Front cover of a disinfection robot with a UV-C lamp tower. Heights are from the floor, other sizes from the tower's axis.

- Tower: plates up to 302 mm across must pass when the hood is lifted off. The cap on top, 314 mm across, is taken off first. A foam ring round its foot, 298 mm inside and 309 mm outside, at 630 to 635 mm, seals against the hood.
- Under it: a frame 400 wide and 280 long, 535 high.
- Scanner, front left: 233 left, 388 ahead, 102 wide, 306 high. It looks out below 212.
- Rear cover: the seam runs from 40 ahead at 212 high, to 152 ahead at 478, to 178 behind at 556, then level.
- On top: a tray of 234 x 152, 276 ahead, that closes a service hatch and needs an 8 mm lap.
- Stop button and two push buttons (22 mm), within reach from the front, and three 16 mm presence sensors facing ahead round the tower's foot.
- UV-C light, disinfectant wipes.
- 400 a year; our moulding presses stop at 250 mm.

At this size injection moulding is out, so the hood is drawn from 7 mm ABS sheet, which thins to about 3 mm. The walls lean in by 5 degrees to leave the mould, and the edges are rounded. ABS turns brittle under UV-C, so it is painted.

The collar's bore is 306 mm. That passes the 302 mm plates with 2 mm all round, and squeezes the foam ring from 5.5 to 4 mm. The hood therefore comes off while the tower stands, once the 314 mm cap has been taken off.

The top falls 10 degrees toward the front and clears the frame below. It carries the two push buttons and the hatch, 218 mm wide, which leaves the tray its lap. The stop button sits on the steeper shoulder in front, and the sensors on the collar's sloping flank.

Over the scanner the wall swells into a drafted corner with its ledge at 316 mm. Swelling only there keeps the rest of the hood slim. A router trims the seam and the openings.

CAD program (CadQuery, mm):

```python
"""Hood."""

import math
import cadquery as cq

SIDES = (1, -1)
LEFT = (1, 0, 0)
WALL = 3
DRAFT, RIM_Z = 5, 212
HOOD_HALF, HOOD_FRONT, HOOD_BACK, HOOD_CORNER = 284, -448, 322, 256
TOP_Z, TOP_SLOPE, SHOULDER_SLOPE = 588, 10, 25
TOP_HALF, TOP_FRONT, TOP_BACK, TOP_CORNER = 210, -372, 250, 178
COLLAR_Z, COLLAR_R, COLLAR_TAPER, COLLAR_BORE = 635, 156, 23, 306  # the bore passes both lamp plates, so the hood comes off with the tower standing, once its cap is off
TRAY_W = 234
TRAY_L = 152
TRAY_R = 26
TRAY_Y = -280
TRAY_LAP = 8
BUTTON_X, BUTTON_Y, BUTTON_HOLE = 139, -308, 22.3  # IEC 60947-5-1 panel hole
STOP_DOWN = 31
EYE_TURN = 9
EYE_Z = 597
SMALL_HOLE = 16.2
SEAM = [(-40, RIM_Z), (-152, 478), (178, 556), (340, 556)]
SEAM_R = 42
BULGE_Z, BULGE_CORNER, BULGE_SLOPE, BULGE_RUN, BULGE_BLEND = 316, 62, 20, 120, 10
FRONT_BULGE = [(-22, -447), (301, -462), (280, -30), (-22, -30)]


def tan(degrees):
    return math.tan(math.radians(degrees))


def cos(degrees):
    return math.cos(math.radians(degrees))


def sin(degrees):
    return math.sin(math.radians(degrees))


def pos(x, y, z=0):
    return cq.Location((x, y, z))


def turn(axis, degrees):
    return cq.Location((0, 0, 0), axis, degrees)


TOP_PLANE = cq.Plane((0, 0, TOP_Z), LEFT, (0, -sin(TOP_SLOPE), cos(TOP_SLOPE)))
TOP_AT = cq.Location(TOP_PLANE)
STOP_AT = TOP_AT * pos(0, TOP_FRONT) * turn((1, 0, 0), SHOULDER_SLOPE) * pos(0, -STOP_DOWN)
BUTTONS_AT = [TOP_AT * pos(s * BUTTON_X, BUTTON_Y) for s in SIDES]
EYES_AT = [
    turn((0, 0, 1), k * EYE_TURN)
    * pos(0, -COLLAR_R - (COLLAR_Z - EYE_Z) * tan(COLLAR_TAPER), EYE_Z)
    * turn((1, 0, 0), 90 - COLLAR_TAPER)
    for k in (1, 0, -1)
]


def rounded_rect(width, height, radius):
    return cq.Sketch().rect(width, height).vertices().fillet(radius)


def creases(part, above, below=math.inf):
    """The sharp edges of a body that lie between two heights."""
    body = part.val()

    def is_crease(edge):
        middle = edge.positionAt(0.5)
        if not above < middle.z < below:
            return False
        f = edge.ancestors(body, "Face").Faces()
        return len(f) == 2 and f[0].normalAt(middle).dot(f[1].normalAt(middle)) < 0.99

    return part.edges().filter(is_crease)


def inset_outline(corners, z, by, radius):
    outline = cq.Wire.makePolygon([cq.Vector(x, y, z) for x, y in corners], close=True)
    if by:
        outline = outline.offset2D(-by, "intersection")[0]
    point = cq.Vector(*corners[1], z)
    corner = min(outline.Vertices(), key=lambda v: (v.Center() - point).Length)
    return outline.fillet2D(radius, [corner])


def bulge_form(corners, inset, foot):
    """The swelling over a scanner: a drafted corner under a sloping ledge."""
    ledge = BULGE_Z - inset * (cos(DRAFT) - sin(BULGE_SLOPE)) / cos(DRAFT + BULGE_SLOPE)
    outlines = []
    for z, run in ((foot, 0), (ledge, 0), (ledge, BULGE_RUN)):
        drawn_in = inset / cos(DRAFT) + (z - RIM_Z) * tan(DRAFT)
        far = [(x - math.copysign(run, corners[1][0]), y - math.copysign(run, corners[1][1])) for x, y in corners]
        outlines.append(inset_outline(far, z + run * tan(BULGE_SLOPE), drawn_in, BULGE_CORNER - drawn_in))
    corner = cq.Vector(*corners[1], ledge)
    return (
        cq.Workplane(obj=cq.Solid.makeLoft(outlines, True))
        .edges()
        .filter(lambda e: abs(e.Center().z - ledge) < 0.01)
        .sort(lambda e: (e.Center() - corner).Length)[:3]
        .fillet(8 - inset)
    )


def hood_form(inset, foot):
    """The hood as a solid, inset under its skin: oval wall, shoulder, sloping top, collar and scanner bulge."""
    grow = (RIM_Z - foot) * tan(DRAFT) - inset / cos(DRAFT)
    depth = 520
    spread = depth / tan(SHOULDER_SLOPE) - inset * tan(SHOULDER_SLOPE / 2)
    wall = (
        cq.Workplane("XY", origin=(0, (HOOD_FRONT + HOOD_BACK) / 2, foot))
        .placeSketch(rounded_rect(2 * (HOOD_HALF + grow), HOOD_BACK - HOOD_FRONT + 2 * grow, HOOD_CORNER + grow))
        .extrude(depth, taper=DRAFT)
    )
    shoulder_origin = TOP_PLANE.toWorldCoords((0, (TOP_FRONT + TOP_BACK) / 2, -inset - depth))
    shoulder = (
        cq.Workplane(cq.Plane(shoulder_origin, TOP_PLANE.xDir, TOP_PLANE.zDir))
        .placeSketch(rounded_rect(2 * (TOP_HALF + spread), TOP_BACK - TOP_FRONT + 2 * spread, TOP_CORNER + spread))
        .extrude(depth, taper=90 - SHOULDER_SLOPE)
    )
    form = creases(wall.intersect(shoulder), BULGE_Z).fillet(14 - inset)

    collar_r, rise = COLLAR_R - inset * tan(45 - COLLAR_TAPER / 2), 100
    collar = cq.Workplane(
        obj=cq.Solid.makeCone(
            collar_r + rise * tan(COLLAR_TAPER), collar_r, rise, cq.Vector(0, 0, COLLAR_Z - inset - rise)
        )
    ).rotate((0, 0, 0), (0, 0, 1), 90)
    form = (
        form.union(collar)
        .edges("%ELLIPSE")
        .filter(lambda e: abs(TOP_PLANE.toLocalCoords(e.Center()).z + inset) < 0.01)
        .fillet(8 + inset)
    )
    form = form.edges(">Z").fillet(7 - inset)

    form = form.union(bulge_form(FRONT_BULGE, inset, foot))
    return creases(form, RIM_Z + 1, BULGE_Z + BULGE_RUN * tan(BULGE_SLOPE)).fillet(BULGE_BLEND + inset)


def seam_form():
    """All that lies behind and under the hood's stepped edge."""
    return (
        cq.Workplane("YZ", origin=(-400, 0, 0))
        .polyline([*SEAM[::-1], (SEAM[0][0], 100), (SEAM[-1][0], 100)])
        .close()
        .extrude(800)
        .edges("<Y")
        .fillet(SEAM_R)
    )


def panel_hole(place, diameter):
    return cq.Workplane(cq.Plane(place)).cylinder(20, diameter / 2)


hood = hood_form(0, RIM_Z).cut(hood_form(WALL, RIM_Z - 20)).cut(seam_form())

# The collar's bore, and the service hatch under the tablet tray
bore = cq.Workplane("XY", origin=(0, 0, COLLAR_Z)).circle(COLLAR_BORE / 2).extrude(-130)
hatch = (
    cq.Workplane("XY", origin=(0, TRAY_Y * cos(TOP_SLOPE), COLLAR_Z))
    .rect(TRAY_W - 2 * TRAY_LAP, round((TRAY_L - 2 * TRAY_LAP) * cos(TOP_SLOPE)))
    .extrude(-130)
    .edges("|Z")
    .fillet(TRAY_R - TRAY_LAP)
)
hood = hood.cut(bore).cut(hatch)

for place in [*BUTTONS_AT, STOP_AT]:
    hood = hood.cut(panel_hole(place, BUTTON_HOLE))
for place in EYES_AT:
    hood = hood.cut(panel_hole(place, SMALL_HOLE))

result = hood
```
